The operator's touch screen on a wafer grinder sits in a niche at the left front corner and swings out 90° to the left. Design the shell round it.

Datum: the upright line where the outer front and left planes meet; x inward, y rearward, heights from the niche floor. The niche is 93 mm deep in x, ends at y 428 and is 342 high. The pivot is at (35, 35). Swivels take 8 mm at top and bottom, on 4.76 mm end plates that fit inside the shell. The machine's corner has a 20 mm chamfer, which the shell continues.

The screen faces left, centred at y 224, height 171. Its body is 352 × 270 and 45 deep, its bezel 385 × 300, with four M4 threads on 300 × 286. It weighs 3.3 kg, and its lead needs 20 mm behind it.

A flat cover closes the back with M4 screws at y 15 and 407, heights 41 and 301. 40 a year, for cleanroom use.

The swing sets the size. With the shell 422 mm long and 68 deep, its far back corner is √(33² + 387²) = 388.4 mm from the pivot, and the niche ends at 393 mm, so 4.6 mm stays free. The near back corner sweeps 48 mm and the niche wall is 58 mm away. The height is 342 less two swivels of 8, so 326 mm.

It is one piece of 1.9 mm DC01, cut by laser and folded five times. Two of the bends form the 20 mm chamfer, which continues that of the machine.

The left face has a 354 × 272 mm opening, 1 mm larger than the screen's body on each side and covered by the bezel. Four 4.5 mm holes take the screen's screws from inside. Behind the 45 mm body, 23 mm remain for the lead.

At the back both ends turn in as 24 mm lips. They have the four M4 threads for the cover, so the screen can be reached without cutting a weld.

CAD program (CadQuery, mm):

```python
"""Screen housing. The outer left plane is x = -820, the outer front plane y = 0 and the niche floor z = 1220."""

import cadquery as cq

HALF = 820
SHEET = 1.9
CHAMFER = 20
NICHE_Z = (1220, 1562)
SWIVEL = 8
SCREEN_BACK, SCREEN_END = -752, 422
SCREEN_AT = (224, 1391)
SCREEN_Z = (NICHE_Z[0] + SWIVEL, NICHE_Z[1] - SWIVEL)
SCREEN_HOLES, SCREEN_BACK_HOLES = (300, 286), (SCREEN_END - 2 * 15, 260)  # pitches in y and z

height = SCREEN_Z[1] - SCREEN_Z[0]
front = cq.Workplane("YZ", origin=(-HALF, *SCREEN_AT))
back = cq.Workplane("YZ", origin=(SCREEN_BACK, SCREEN_END / 2, SCREEN_AT[1]))

# sheet, bent with an inside radius of one thickness
part = (
    cq.Workplane("XY", origin=(0, 0, SCREEN_Z[0]))
    .polyline([(SCREEN_BACK, SCREEN_END), (-HALF, SCREEN_END), (-HALF, CHAMFER),
               (CHAMFER - HALF, 0), (SCREEN_BACK, 0)])
    .close()
    .extrude(height)
    .edges("|Z")
    .fillet(2 * SHEET)
    .faces("<Z or >Z")
    .shell(-SHEET)
)

# open back between the two 24 mm flanges
part = part.cut(back.rect(SCREEN_END - 2 * 24, height).extrude(-2 * SHEET))

# screen window
part = part.cut(front.rect(354, 272).extrude(SHEET).edges("|X").fillet(2))

# M4 clearance holes
part = part.cut(front.rarray(*SCREEN_HOLES, 2, 2).circle(4.5 / 2).extrude(SHEET))

# tapped M4
part = part.cut(back.rarray(*SCREEN_BACK_HOLES, 2, 2).circle(4 / 2).extrude(-SHEET))

result = part
```
